- Job: carries the steel pipe's elbow at the rod end of a hydraulic cylinder and leads oil into the barrel.
- Datum: the barrel's outer surface, on the axis of its port hole.
- Barrels: outside diameters 60.3, 73.0 and 88.9 mm, walls 4.8 to 6.4 mm, steel that welds well. One part must suit all three.
- Port hole: 9 mm through the wall, 33 mm from the barrel's open end. A piston seal and gland work in the bore, so nothing may stand into it.
- Elbow: M14 x 1.5 taper thread, about 7 mm engaged.
- Pressure: up to 25 MPa, pulsing.
- Outdoors, in wet grit and knocks.
- 540 a year, nine to a machine.

The boss has to find the port hole by itself, seal at 25 MPa and fit three barrel curves. It is S355, because it is welded on, and is turned complete from bar.

An 8.8 mm spigot drops into the 9 mm hole and centres the boss for welding. It is 3 mm long, so it stays inside even the 4.8 mm wall. The underside is flat: on the smallest barrel its edge stands 1.8 mm clear, on the largest 1.2 mm, and the weld fills that. One part therefore serves all nine cylinders.

The outside is 20.6 mm, which leaves 3.3 mm of wall round the M14 thread. That is a thick wall for a 7 mm radius, so the hoop stress is highest at the thread: 25 × (10.3² + 7²) / (10.3² − 7²) = 68 MPa, a fifth of what S355 yields at. The boss stands 17 mm high, room for 9 mm of thread and the tap drill's run-out. A 5.5 mm way leads on through the spigot.

The part in CadQuery (millimetres):

```python
"""Port boss."""

import cadquery as cq

FINE = 1.5
PORT = 14
PORT_H = 14

body = (
    cq.Workplane("XY")
    .circle(20.637 / 2)
    .extrude(PORT_H + 3)
    .faces(">Z")
    .edges()
    .chamfer(0.5)
)
spigot = cq.Workplane("XY").circle(8.8 / 2).extrude(-3)

# A blind hole with the drill's point.
drill = PORT - FINE
point = cq.Solid.makeCone(
    drill / 2, 0, 0.3 * drill, pnt=cq.Vector(0, 0, PORT_H + 3 - 12), dir=cq.Vector(0, 0, -1)
)

result = (
    body.union(spigot)
    .faces(">Z")
    .workplane(origin=(0, 0, 0))
    .cboreHole(drill, PORT, 9, 12)
    .cut(cq.Workplane(obj=point))
    .faces(">Z")
    .workplane(origin=(0, 0, 0))
    .hole(5.5)
)
```
